The limb joins a hip lever to the leaf spring that carries the foot; y runs outward from the hip's upright hinge axis and z up from its lift axis. The lever offers a flat face from y = -4.8 to -0.7 and z = -2.2 to -8.2, with 0.8 mm pins at y = -2.75, z = -3.5 and -6.9, between plates at y = 1.25 and -6.75 that hang down to z = -8.2; the leaf is 0.3 mm thick, starts at y = 17.6, z = -11.65, rises toward the hip at 20 degrees, and must stay free for 8 mm and be gripped over the next 3 mm. The foot, at y = 22, brings 0.44 N upward and 0.35 N fore or aft, nothing may hang below z = -13, and 20 a year are needed for dry indoor running.

Everything lies in one upright plane, so the limb is a flat blade of 1 mm card, laser-cut.

Its root covers the lever's 4.1 mm face, with two 0.8 mm holes for the pins. From there a strip 3 mm deep runs outward with its top edge at z = -8.8, which passes 0.6 mm under the plate.

The end is a pair of jaws with a slit at 20 degrees, 3 mm long. The slit is 0.35 mm wide, the leaf plus glue. The upper jaw tapers from 1.7 mm at the slit's inner end to 0.8 mm at its mouth.

The strip is the weak section. Lifting gives 0.44 x 22.7 / 1.5 = 6.7 MPa. The fore and aft push bends it across its 1 mm thickness, at 0.35 x 22.7 / 0.5 = 16 MPa. Together they reach 23 MPa at the corners. Plain card creases in compression at some 10 to 20 MPa, so the strip as drawn is too weak. Thin cyanoacrylate at the joints soaks in and stiffens the card, but it doesn't reach along the strip. Before the limb is fitted, the whole strip must be soaked with it from root to jaws, on a blank cut with the card's grain along y; this section should then be load-tested with 0.44 N upward and 0.35 N fore and aft at the foot.

The part in build123d (millimetres):

```python
"""Right middle leg, drawn lying flat: x is the brief's y less 4.55, y is the brief's z, and the card's thickness lies along z.

x = 0 is where the splayed legs are creased; this one has no crease.
"""

import math
from collections import namedtuple
from build123d import *

X = Vector(1, 0, 0)
Y = Vector(0, 1, 0)
LEFT, RIGHT = -1, 1
PLY = 0.5  # black card, one ply on each side of the film
FILM = 0.1  # polyester, right through each laminate
LAMINATE = 2 * PLY + FILM
REGISTER = 0.8  # two holes in every ply, and the same in its film, for those pins
CARD = 1.0  # members that carry no hinge
GAP = 0.7  # from a hinge's axis to the card; every hinge lies flat at mid-stroke
CARD_RADIUS = 1.6
OUTER_Y = 23
INNER_Y = 8
HIP_X = 38
MID_X = 3.4
PLATE_DEPTH = 8.2
HINGE_HEIGHT = 6
FIN = 1.4
LEVER_REGISTER = 3.4
Tripod = namedtuple("Tripod", "pivot rail stub")  # planes of its lift hinges and its drop links; from each to the nearer swing hinge
OUTER = Tripod(OUTER_Y, 15, GAP + LAMINATE / 2)
INNER = Tripod(INNER_Y, 21.2, GAP + LAMINATE / 2 + FIN)  # its longer stubs give it the outer tripod's stride
LIFT_RATIO = 2.6  # foot to drive frame, in both tripods
Leg = namedtuple("Leg", "side x tripod splay")  # splay: toward the tail
FRONT_SPLAY, REAR_SPLAY = -15, 30
LEGS = {
    "left front": Leg(LEFT, -HIP_X, OUTER, FRONT_SPLAY),
    "right middle": Leg(RIGHT, MID_X, OUTER, 0),
    "left rear": Leg(LEFT, HIP_X, OUTER, REAR_SPLAY),
    "right front": Leg(RIGHT, -HIP_X, INNER, FRONT_SPLAY),
    "left middle": Leg(LEFT, MID_X, INNER, 0),
    "right rear": Leg(RIGHT, HIP_X, INNER, REAR_SPLAY),
}
REACH, FOOT_DROP = 17.5, 11.8  # crease to foot, across the body; lift hinge to the foot's top
BLADE_TOP, BLADE_DEPTH = PLATE_DEPTH + 0.6, 3  # the blade passes under the hip plates
JAW, JAW_ROOT, JAW_TIP = 3, 2.2, 1  # the blade's end, slit for the shin
STRAIGHT = 1  # a blank keeps its width so far past a crease
Leaf = namedtuple("Leaf", "thickness root")  # the shins are leaf springs; a middle leg bears as much as the two across from it
END_LEAF, MIDDLE_LEAF = Leaf(0.25, 3.4), Leaf(0.3, 4.4)  # 0.035 and 0.07 N/mm at the foot
SHIN, SHIN_SLOPE = 8, 20
TOE_BACK = 4.5
GLUE_GAP = 0.05


def sin(degrees):
    return math.sin(math.radians(degrees))


def cos(degrees):
    return math.cos(math.radians(degrees))


def lift_lever(tripod):
    return abs(tripod.pivot - tripod.rail)


def swing_lever(tripod):
    return lift_lever(tripod) - 2 * tripod.stub


Sheet = namedtuple("Sheet", "blank thickness folds")
Fold = namedtuple("Fold", "x angle radius")  # a positive angle folds toward +z; the radius is the middle's


def half_arc(fold):
    return math.radians(abs(fold.angle)) * fold.radius / 2


def folded(blank, thickness, folds):
    """The part before the first fold stays where it lies in the flat."""
    place, rest = Location(), blank
    with BuildPart() as sheet:
        for fold in folds:
            start, end, way = fold.x - half_arc(fold), fold.x + half_arc(fold), math.copysign(1, fold.angle)
            leaf = split(rest, Plane.YZ.offset(start), Keep.BOTTOM, mode=Mode.PRIVATE)
            extrude([place * face for face in leaf.faces()], thickness / 2, both=True)
            for edge in leaf.edges().group_by(Axis.X)[-1]:
                section = Plane(edge.center(), x_dir=Y, z_dir=X).location * Face.make_rect(edge.length, thickness)
                revolve(place * section, Axis((start, 0, way * fold.radius), (0, -way, 0)).located(place), abs(fold.angle))
            place = place * Pos(start, 0, way * fold.radius) * Rot(0, -fold.angle, 0) * Pos(-end, 0, -way * fold.radius)
            rest = split(rest, Plane.YZ.offset(end), Keep.TOP, mode=Mode.PRIVATE)
        extrude([place * face for face in rest.faces()], thickness / 2, both=True)
    return sheet.part


HINGE_TOP, HINGE_MIDDLE = PLATE_DEPTH - HINGE_HEIGHT, PLATE_DEPTH - HINGE_HEIGHT / 2


def lever_register(x, y=-HINGE_MIDDLE):
    return Locations(*[(x, y + way * LEVER_REGISTER / 2) for way in (-1, 1)])


SHIN_WAY, SHIN_UP = Vector(-cos(SHIN_SLOPE), sin(SHIN_SLOPE)), Vector(sin(SHIN_SLOPE), cos(SHIN_SLOPE))


def leaf_of(leg):
    return END_LEAF if leg.splay else MIDDLE_LEAF


def crease_out(tripod):
    """From the swing hinge at the post to the blade's crease."""
    return LIFT_RATIO * lift_lever(tripod) - REACH + (tripod.stub if tripod == OUTER else -tripod.stub)


def foot_top(leg):
    return Vector(REACH / cos(leg.splay), -FOOT_DROP)


def ankle(leg):
    return foot_top(leg) + (-TOE_BACK, leaf_of(leg).thickness / 2)


def blade(name):
    """An upright card: its root lies on the hip lever, on the same pins; the crease splays it, and its jaws take the shin."""
    leg = LEGS[name]
    middle = swing_lever(leg.tripod) / 2 * (1 if leg.tripod == INNER else -1) - crease_out(leg.tripod)
    heel, face = [middle + way * (swing_lever(leg.tripod) / 2 - GAP) for way in (-1, 1)]
    mouth, throat, slit = ankle(leg) + SHIN_WAY * SHIN, ankle(leg) + SHIN_WAY * (SHIN + JAW), SHIN_UP * (leaf_of(leg).thickness + GLUE_GAP) / 2
    bottom = -BLADE_TOP - BLADE_DEPTH
    with BuildSketch() as blank:
        with BuildLine():
            Polyline((face, -HINGE_TOP), (heel, -HINGE_TOP), (heel, -BLADE_TOP), (heel + BLADE_DEPTH, bottom), (STRAIGHT, bottom),
                     mouth - SHIN_UP * JAW_TIP, mouth - slit, throat - slit, throat + slit, mouth + slit, mouth + SHIN_UP * JAW_TIP,
                     throat + SHIN_UP * JAW_ROOT + SHIN_WAY * JAW_TIP, (STRAIGHT, -BLADE_TOP), (face, -BLADE_TOP), close=True)
        make_face()
        with lever_register(middle):
            Circle(REGISTER / 2, mode=Mode.SUBTRACT)
    return Sheet(blank.sketch, CARD, [Fold(0, leg.side * leg.splay, CARD_RADIUS)] if leg.splay else [])


result = folded(*blade('right middle'))
```
